Two of a toy quadcopter's four rotors turn anticlockwise seen from above, and need this propeller: 120,000 a year. It must lift 2.6 N at 4,800 rpm for 45 mN m, and survive hitting things. It slides on a 4 mm shaft with a 1.5 mm cross pin, flush on one side and 2 mm proud on the other. Counting up from the pin, the pod's neck ends at 1.5 mm and leaves a 9.6 mm hole round the shaft, a 1.8 mm hole for a 1.7 x 8 mm retaining screw crosses the shaft at 26.7 mm, square to the pin, and the shaft ends at 33 mm, where a cap 15.8 mm wide covers the screw. The nearest rotor's axis is 274 mm away. The clockwise shafts have the pin 1 mm proud on both sides, and this propeller must not seat on them.

A large slow rotor lifts most per watt. At 240 mm across, two neighbours still clear each other by 34 mm. Polypropylene bends in a crash where a stiffer plastic would snap.

The two blades twist from 27° at the root to 10° at the tip and thin from 3.2 to 0.9 mm. They are widest, about 27 mm seen from above, at a radius of 34 mm.

A stem about 9 mm thick reaches down through the pod's neck to the pin. Its slot is open on one side only. On a clockwise shaft the pin's other end meets solid stem, the propeller stops about 2 mm high, and the screw can't enter the shaft.

The retaining screw crosses a small turret on the hub and bites in its plastic. It carries the lift in shear and needs no preload, which polypropylene would lose by creep. The bore fits the shaft on a short land at the top and on three ribs, and tapers between them for release. The hub is cored from below to avoid sink.

The model, in build123d:

```python
"""Anticlockwise propeller. z runs up the shaft, from 26.5 mm below the middle of its pin."""

import math
from build123d import *

DRAFT = 0.75
GAP = 0.2
SMALL_PILOT = 1.35
SHAFT_D = 4
PROP_PIN_Z = 26.5
SPRING_PIN_D = 1.5
SPRING_PIN_L = 6
PIN_SHIFT = {-1: 0, 1: (SPRING_PIN_L - SHAFT_D) / 2}
PROP_R, STEM_D, STEM_LOW, HUB_D, HUB_LOW, HUB_TOP = 120, 9, 25, 17, 41, 51
BLADE = [(7.2, 3.8, -3.8, 27, 3.2, 46), (12, 6.6, -6.6, 25, 2.8, 46), (22, 11.2, -11.4, 23, 2.2, 46), (34, 12, -14.6, 20.5, 1.8, 46), (48, 11.3, -13.7, 18, 1.5, 46.2),
         (66, 10.2, -11.9, 15, 1.3, 46.5), (84, 9.1, -10.1, 13, 1.1, 46.9), (102, 8, -8.2, 11.5, 1, 47.2), (114, 7.2, -7, 10.5, 0.95, 47.4), (PROP_R, 6.2, -6.2, 10, 0.9, 47.5)]
BLADE_EDGE, CAMBER, CHORD, TIP_CORNER = 0.85, 0.035, [0, 0.15, 0.35, 0.55, 0.75, 0.9, 1], 3
HUB_CORE, TURRET_D, TURRET_FLAT, TURRET_TOP, CROSS_Z, BORE_LAND = 49, 9.6, 3.3, 55.4, 53.2, 52.5  # the cross screw's seat under the spinner


def tan(degrees):
    return math.tan(math.radians(degrees))


def block(x0, x1, y0, y1, z0, z1):
    return Solid.make_box(abs(x1 - x0), abs(y1 - y0), abs(z1 - z0), Plane((min(x0, x1), min(y0, y1), min(z0, z1))))


def peg(d, z0, z1, at=(0, 0), draft=DRAFT):
    """A round boss or core pin, d across at z0, that narrows toward z1."""
    plane, high = Plane((*at, z0), x_dir=(1, 0, 0), z_dir=(0, 0, z1 - z0)), abs(z1 - z0)
    return Solid.make_cone(d / 2, d / 2 - high * tan(draft), high, plane) if draft else Solid.make_cylinder(d / 2, high, plane)


def hole(d, z0, z1, at=(0, 0)):
    return peg(d, z0, z1, at, 0)


def inset(points, by):
    """An anticlockwise polygon with every side moved inward."""
    corners, out = [Vector(*p) for p in points], []
    for a, b, c in zip(corners[-1:] + corners, corners, corners[1:] + corners[:1]):
        n, m = (Vector(-v.Y, v.X).normalized() for v in (b - a, c - b))
        moved = b + (n + m) * (by / (1 + n.dot(m)))
        out.append((moved.X, moved.Y))
    return out


def slab(points, z0, z1, draft=DRAFT):
    """A prism with this anticlockwise outline at z0, that narrows toward z1."""
    ends = ((points, z0), (inset(points, abs(z1 - z0) * tan(draft)), z1))
    return Solid.make_loft([Wire.make_polygon([(*p, z) for p in outline]) for outline, z in ends], ruled=True)


def pad(x0, x1, y0, y1, z0, z1, draft=DRAFT):
    (x0, x1), (y0, y1) = sorted((x0, x1)), sorted((y0, y1))
    return slab([(x0, y0), (x1, y0), (x1, y1), (x0, y1)], z0, z1, draft)


def cross_hole(d):
    return Pos(0, 0, CROSS_Z) * Rot(-90, 0, 0) * hole(d, -TURRET_D / 2, TURRET_D / 2)


def camber_line(row, hand, lift=lambda t: 0):
    """Points across the blade from its trailing to its leading edge."""
    r, lead, trail, angle, _, z = row
    return [Vector(r, hand * (y := trail + (lead - trail) * t), z + y * tan(angle) + CAMBER * (lead - trail) * (4 * t * (1 - t) - 0.6) + lift(t)) for t in CHORD]


def blade_section(row, hand):
    swell = lambda t: (BLADE_EDGE + (row[4] - BLADE_EDGE) * math.sin(math.pi * t ** 1.5)) / 2
    upper, lower = camber_line(row, hand, swell), camber_line(row, hand, lambda t: -swell(t))
    spline = lambda points: Edge.make_spline(points, parameters=CHORD)
    return Wire([spline(upper), Edge.make_line(upper[-1], lower[-1]), spline(lower), Edge.make_line(lower[0], upper[0])])


hand = 1

half, shift, corner = SPRING_PIN_L / 2 + GAP, PIN_SHIFT[hand], (PROP_R - TIP_CORNER, BLADE[-2][1] - TIP_CORNER - 0.1)
with BuildPart() as prop:
    middle = (HUB_LOW + HUB_TOP) / 2
    add([peg(HUB_D, middle, z, draft=1.5) for z in (HUB_LOW, HUB_TOP)])
    tip = block(corner[0], PROP_R + 1, corner[1], 20, HUB_LOW, HUB_TOP) - hole(2 * TIP_CORNER + 0.1, HUB_LOW, HUB_TOP, corner)
    blade = Solid.make_loft([blade_section(row, hand) for row in BLADE]).cut(tip, tip.mirror(Plane.XZ))
    add([blade, Rot(0, 0, 180) * blade])
    add(peg(HUB_D - 3, HUB_LOW, HUB_CORE) - pad(-10, 10, -1.3, 1.3, HUB_CORE + 1, HUB_LOW - 1), mode=Mode.SUBTRACT)  # cored from below
    add(peg(STEM_D + 0.3, HUB_CORE + 0.5, STEM_LOW, draft=0.6))
    add(peg(TURRET_D, HUB_TOP, TURRET_TOP) & pad(-6, 6, -6, TURRET_FLAT + 0.03, HUB_TOP, TURRET_TOP))
    # the bore fits the shaft on a short land and on three ribs, and tapers between them
    ribs = [Rot(0, 0, a) * block(-0.4, 0.4, 0, STEM_D, STEM_LOW, TURRET_TOP) for a in (0, 120, 240)]
    add([hole(SHAFT_D + 0.04, STEM_LOW, TURRET_TOP), peg(SHAFT_D + 0.12, BORE_LAND, STEM_LOW, draft=-0.55).cut(*ribs)], mode=Mode.SUBTRACT)
    add([peg(SHAFT_D + 0.8, STEM_LOW, STEM_LOW + 0.4, draft=45), cross_hole(SMALL_PILOT)], mode=Mode.SUBTRACT)
    add(block(0 if shift else -half, STEM_D if shift else half, -SPRING_PIN_D / 2 - 0.02, SPRING_PIN_D / 2 + 0.02, STEM_LOW, PROP_PIN_Z + SPRING_PIN_D / 2), mode=Mode.SUBTRACT)

result = prop.part
```
